Body of an air-cooled router spindle. It holds the stator and both bearing seats on one axis and passes 20 l/s of cooling air forward, apart from the windings. In mm: x back from the front face, y across and z up from the axis.
- Front seat: 70.48 spigot, 10 deep; M5 at y ±14.5, z ±40.
- Stator: 70.1 (+0.019/0), x 30 to 130, held up to 120 °C.
- Rear seat, x 174.5: 67.98 spigot; M4 at y ±6, z ±39 and y ±16, z ±37.5.
- The seats cover y ±21 and radius 40.
- Carriage, z −46: M6 at y ±15, x 37, 82, 127, entering 9; 5 mm dowels at y 15, x 27 and 147.
- Connector on top: M3 at y ±15, x 149; M4 earth on bare metal, x 141.5; 11 mm grommet, 13 mm flange, y −2, x 153.
- Width up to 95; 3,000 yearly.

Air has to run the full length beside the stator, so a constant section with four corner ducts does the work, and that means an extrusion. 6063-T6 extrudes well and conducts heat. The ducts start 21 mm from the centreline, clear of the seats' lugs. Their outer walls are 2.5 mm, and 4 mm is left between duct and stator bore.

The bores step down from 70.5 to 70 to 68 mm, so all are cut from the front in one holding with the front face, and the stator lands on a shoulder. At 70 JS7 the stator is at least 0.085 mm tight. Aluminium outgrows steel by 0.077 mm over 100 K, so it still grips at 120 °C.

A shallow relief, 16 mm wide, leaves two pads to mill flat for the carriage. The M6 threads are 10 mm deep; the drilled holes end 1.6 mm from the stator bore, so they cannot go deeper. A spot-faced recess gives the earth screw bare metal.

The part in FreeCAD (millimetres):

```python
"""Housing. Z runs back from the front face, X across and Y up from the axis: the brief's x, y and z."""

import FreeCAD as App
import Part
from FreeCAD import Vector

WIDTH, HEIGHT, LENGTH, AXIS_H, CORNER_R = 82, 92.5, 174.5, 46, 2
TOP = HEIGHT - AXIS_H
MIDDLE = HEIGHT / 2 - AXIS_H
BAND_W, BAND_DEPTH = 34, 0.8
RELIEF_W, RELIEF_DEPTH = 16, 0.5  # between the two mounting pads
DUCT_WALL, DUCT_FROM, DUCT_R, DUCT_RIBS = 2.5, (21, 22), 39, (35.5, 38.5)  # outer wall; inner walls across and up; inner radius; ribs on the inner walls
FRONT_BORE, STATOR_BORE, REAR_BORE = 70.5, 70, 68  # all bored from the front, in one chucking with the front face
CORE_X, CORE_L = 30, 100
MOUNT_HOLES = [(y, 37 + 45 * k) for y in (-15, 15) for k in range(3)]  # M6
DOWEL_HOLES, DOWEL = [(15, 27), (15, 147)], (5, 8, 9.5)  # H7: diameter, reamed depth, drilled depth
FRONT_SCREWS = [(y, z) for y in (-14.5, 14.5) for z in (-40, 40)]  # M5
REAR_SCREWS = [(y, z) for y in (-6, 6) for z in (-39, 39)]  # M4
COWL_SCREWS = [(y, z) for y in (-16, 16) for z in (-37.5, 37.5)]  # M4
PLUG_X = 149
EAR_PITCH = 30
EAR_SCREWS = [(-EAR_PITCH / 2, PLUG_X), (EAR_PITCH / 2, PLUG_X)]  # M3
LEAD_HOLE, LEAD_D, GROMMET = (-2, 153), 11, (13, 1)
EARTH_SCREW, EARTH_SPOT, SPOT_DEPTH = (0, 141.5), 9, 0.4  # M4 on bare metal
TAPS = {3: (0.5, 7, 9), 4: (0.7, 12, 15), 5: (0.8, 15, 18), 6: (1, 10, 11.6)}  # pitch, thread depth, drilled depth
EARTH_TAP = (0.7, 6.5, 8.5)
HOUSING_BORE = [(FRONT_BORE, CORE_X - 1, 0.5, 0), (STATOR_BORE, CORE_X + CORE_L, 0.25, 0), (REAR_BORE, LENGTH, 0.3, 0.5)]

X_AXIS, Y_AXIS, Z_AXIS = Vector(1, 0, 0), Vector(0, 1, 0), Vector(0, 0, 1)


def steps(start, rows, bore=False):
    """The (diameter, z) corners of turned steps; z = 0 at station start."""
    corners, z, way = [], 0, 2 if bore else -2
    for k, (d, end, *chamfers) in enumerate(rows):
        first, last = chamfers or (0, 0)
        near = [row[0] for row in rows[max(k - 1, 0):k + 2]]
        foot = [next((n for n in near if c and abs(d + way * c - n) < 0.1), d + way * c) for c in (first, last)]  # a chamfer runs out on its neighbour
        for corner in [(foot[0], z), (d, z + first), (d, end - start - last), (foot[1], end - start)]:
            if corner not in corners:
                corners.append(corner)
        z = end - start
    return corners


def half_section(outside, inside=None):
    """The face between two lists of (diameter, z), to revolve about Z."""
    inside = inside or [(0, z) for d, z in (outside[0], outside[-1]) if d]
    points = [Vector(d / 2, 0, z) for d, z in outside + inside[::-1]]
    return Part.Face(Part.makePolygon(points + points[:1]))


def tapped(d, pitch, thread, drilled):
    """A blind tapped or reamed hole, from z = 0 down."""
    core = d - pitch
    profile = half_section([(0, -drilled - 0.18 * core), (core, -drilled), (core, -thread), (d, -thread), (d, 0)])
    return profile.revolve(Vector(), Z_AXIS, 360)


def vertical_edges(shape):
    return [e for e in shape.Edges if e.BoundBox.ZLength > LENGTH - 0.01]


def banded(width, height, radius, depth):
    """The body of the housing: a rounded rectangle with a sunk band in each side."""
    body = Part.makeBox(width, height, LENGTH, Vector(-width / 2, MIDDLE - height / 2, 0))
    body = body.makeFillet(radius, vertical_edges(body))
    x = width / 2
    points = [Vector(x, -BAND_W / 2, 0), Vector(x, BAND_W / 2, 0),
              Vector(x - depth, BAND_W / 2 - 1, 0), Vector(x - depth, 1 - BAND_W / 2, 0)]
    band = Part.Face(Part.makePolygon(points + points[:1])).extrude(Vector(0, 0, LENGTH))
    return body.cut([band, band.rotated(Vector(), Z_AXIS, 180)])


def housing_ducts():
    width, height = WIDTH - 2 * DUCT_WALL, HEIGHT - 2 * DUCT_WALL
    ducts = Part.makeBox(width, height, LENGTH, Vector(-width / 2, MIDDLE - height / 2, 0)).cut([
        Part.makeBox(2 * DUCT_FROM[0], HEIGHT, LENGTH, Vector(-DUCT_FROM[0], -HEIGHT / 2, 0)),
        Part.makeBox(WIDTH, 2 * DUCT_FROM[1], LENGTH, Vector(-WIDTH / 2, -DUCT_FROM[1], 0)),
        Part.makeCylinder(DUCT_R, LENGTH),
    ])
    ribs = [Part.makeCylinder(1, LENGTH, Vector(i * x, j * y, 0))
            for x, y in ((DUCT_RIBS[0], DUCT_FROM[1]), (DUCT_FROM[0], DUCT_RIBS[1]))
            for i in (-1, 1) for j in (-1, 1)]
    return [duct.makeFillet(1, vertical_edges(duct)).cut(ribs) for duct in ducts.Solids]


def in_base(hole, y, x):
    return hole.rotated(Vector(), X_AXIS, 90).translated(Vector(y, -AXIS_H, x))


def in_top(hole, y, x):
    return hole.rotated(Vector(), X_AXIS, -90).translated(Vector(y, TOP, x))


housing = banded(WIDTH, HEIGHT, CORNER_R, BAND_DEPTH)
housing = housing.cut(Part.makeBox(RELIEF_W, 2 * RELIEF_DEPTH, LENGTH, Vector(-RELIEF_W / 2, -AXIS_H - RELIEF_DEPTH, 0)))
housing = housing.cut(housing_ducts())
housing = housing.cut(half_section(steps(0, HOUSING_BORE, bore=True)).revolve(Vector(), Z_AXIS, 360))

holes = [tapped(5, *TAPS[5]).rotated(Vector(), X_AXIS, 180).translated(Vector(y, z, 0)) for y, z in FRONT_SCREWS]
holes += [tapped(4, *TAPS[4]).translated(Vector(y, z, LENGTH)) for y, z in REAR_SCREWS + COWL_SCREWS]
holes += [in_base(tapped(6, *TAPS[6]), y, x) for y, x in MOUNT_HOLES]
holes += [in_base(tapped(DOWEL[0], 0.2, *DOWEL[1:]), y, x) for y, x in DOWEL_HOLES]
holes += [in_top(tapped(3, *TAPS[3]), y, x) for y, x in EAR_SCREWS]
holes.append(in_top(tapped(4, *EARTH_TAP), *EARTH_SCREW))
housing = housing.cut(holes)

earth = Vector(EARTH_SCREW[0], TOP, EARTH_SCREW[1])
housing = housing.cut(Part.makeCylinder(EARTH_SPOT / 2, SPOT_DEPTH, earth, -Y_AXIS))
lead = Vector(LEAD_HOLE[0], TOP, LEAD_HOLE[1])
housing = housing.cut(Part.makeCylinder(LEAD_D / 2, TOP / 2, lead, -Y_AXIS))
housing = housing.cut(Part.makeCylinder(GROMMET[0] / 2, GROMMET[1], lead, -Y_AXIS))

result = housing.removeSplitter()
Part.show(result)
```
